Each half of a target aircraft's tailplane needs an end cap that closes the skins yet comes off with a hand tool, because the 10 mm hinge shaft at y = −110 is drawn out through the open end. With x from the centre line and y aft from the trailing edge, the 1.5 mm skins end at x = 865, where the chord is 238 mm, and the cap may reach x = 890; the rear spar ends at x = 850 in a flat face 20 mm wide and about 15 mm high, centred on y = −150, which can be tapped M3. Within the skins, the nose filling ends at x = 849 and a trailing-edge strip lies aft of y = −30; at Mach 0.7 the cap may feel 160 N, and 40 are needed a year.

A small body with a changing section, 40 times a year, doesn't pay for a mould. It is sintered from PA12 powder, which also takes the knocks a tip gets on the ground.

The outer part is 20 mm long and continues the outside of the skins. Over its last 10 mm it thins to 65%, for a softer end.

A plug 15 mm long enters the skins as far as the spar's end face. It runs from y = −215 to −31. Sintered PA12 may come out 0.3 mm too thick, and a plug with the skins' own section would have no gap to them from y = −78 aft, so that the cap might not go in or come off by hand. The plug is therefore 0.3 mm lower on its upper face and 0.3 mm higher on its lower one. It stops 1.15 mm short of the trailing-edge strip, as an end at y = −30 would leave only 0.15 mm. It still keeps the cap from turning.

So one screw is enough: an M3 × 40 through a 3.4 mm hole. Its head seats at x = 881, which leaves 9 mm of thread in the spar, three diameters. The head lies in a 6 mm well 4 mm deep, below the surface.

The model, in CadQuery:

```python
"""Tailplane tip."""

import math
import cadquery as cq

UP = cq.Vector(0, 0, 1)
CLEARANCE = {3: 3.4, 4: 4.5, 5: 5.5, 6: 6.6, 8: 9, 10: 11, 12: 13.5, 16: 17.5, 20: 22, 24: 26}
FOIL = [(0, 0), (0, 0.0042, 0.005), (0.09, 0.0235, 0.45), (0.45, 0.037, 4.2), (1, 0)]  # inside the skin, in chords


class Surface:
    def __init__(self, chord, sweep, span, skin, spars):
        self.chord = chord
        self.sweep = sweep
        self.span = span
        self.skin = skin
        self.spars = spars


TAIL = Surface(805, 0.655, 885, 1.5, [(-475, -455, 420), (-160, -140, 850)])
TIP, TIP_PLUG, TIP_THIN = 20, 15, 0.65
TIP_PLAY, TIP_PLUG_END = 0.3, -31  # sintered PA12 may come out 0.3 mm too thick; the trailing-edge strip lies aft of -30
TIP_SCREW_WELL = (6, 4)  # one screw into the rear spar holds a tip, which comes off to let the hinge shaft out


def shifted(corners, by):
    """The open outline that runs parallel to the given one, on its left."""
    points = [cq.Vector(*c[:2]) for c in corners]
    ways = [(b - a).normalized() for a, b in zip(points, points[1:])]
    result = []
    for corner, point, a, b in zip(corners, points, ways[:1] + ways, ways + ways[-1:]):
        point = point + UP.cross(a + b) * (by / (1 + a.dot(b)))
        result.append((point.x, point.y, *(r - math.copysign(1, a.cross(b).z) * by for r in corner[2:])))
    return result


def foil(s, x, grow=0):
    """The upper half of the section inside the skin, at a place along the span."""
    chord = s.chord - s.sweep * x
    return shifted([(chord * (u - 1), *(chord * v for v in rest)) for u, *rest in FOIL], grow)


def profile(s, x, grow=0):
    """The whole section, at its place along the span."""
    upper = foil(s, x, grow)
    corners = [*((y, -z, *r) for y, z, *r in upper[:0:-1]), *upper[1:]]
    outline = cq.Workplane("YZ", origin=(x, 0, 0)).moveTo(*corners[0][:2])
    for before, (y, z, r), after in zip(corners, corners[1:-1], corners[2:]):
        corner = cq.Vector(y, z)
        a = (corner - cq.Vector(*before[:2])).normalized()
        b = (cq.Vector(*after[:2]) - corner).normalized()
        half = a.getAngle(b) / 2
        start = corner - a * (r * math.tan(half))
        middle = corner + (b - a).normalized() * (r / math.cos(half) - r)
        end = corner + b * (r * math.tan(half))
        outline = outline.lineTo(start.x, start.y).threePointArc((middle.x, middle.y), (end.x, end.y))
    return outline.lineTo(*corners[-1][:2]).close()


def envelope(s, start, end):
    """The solid that the surface fills between two places along the span."""
    return cq.Workplane(obj=cq.Solid.makeLoft([profile(s, x, s.skin).val() for x in (start, end)], True))


def thinning(s, start, end):
    """The flat end of a tip, which loses thickness towards the end of the span."""
    sections = [
        profile(s, x, s.skin).val().transformGeometry(
            cq.Matrix([[1, 0, 0, 0], [0, 1, 0, 0], [0, 0, thin, 0]])
        )
        for x, thin in ((start, 1), (end, TIP_THIN))
    ]
    return cq.Workplane(obj=cq.Solid.makeLoft(sections, True))


def tip_plug(s, root):
    """The part of a tip that enters the skins, with play above and below."""
    fore = 0.9 * (s.sweep * root - s.chord)
    room = cq.Workplane("XY", origin=(root - TIP_PLUG, fore, 0)).box(
        TIP_PLUG, TIP_PLUG_END - fore, 100, centered=(False, False, True)
    )
    full = profile(s, root + 3).extrude(-TIP_PLUG - 3).intersect(room)
    return full.translate((0, 0, TIP_PLAY)).intersect(full.translate((0, 0, -TIP_PLAY)))


def tip(s):
    """A cap that thins towards its flat end, plugged into the skins and screwed to the end of the rear spar."""
    root = s.span - TIP
    return (
        envelope(s, root, s.span - TIP / 2)
        .union(thinning(s, s.span - TIP / 2, s.span))
        .union(tip_plug(s, root))
        .copyWorkplane(cq.Workplane("YZ", origin=(s.span, 0, 0)))
        .pushPoints([(sum(s.spars[-1][:2]) / 2, 0)])
        .cboreHole(CLEARANCE[3], *TIP_SCREW_WELL)
    )


result = tip(TAIL)
```
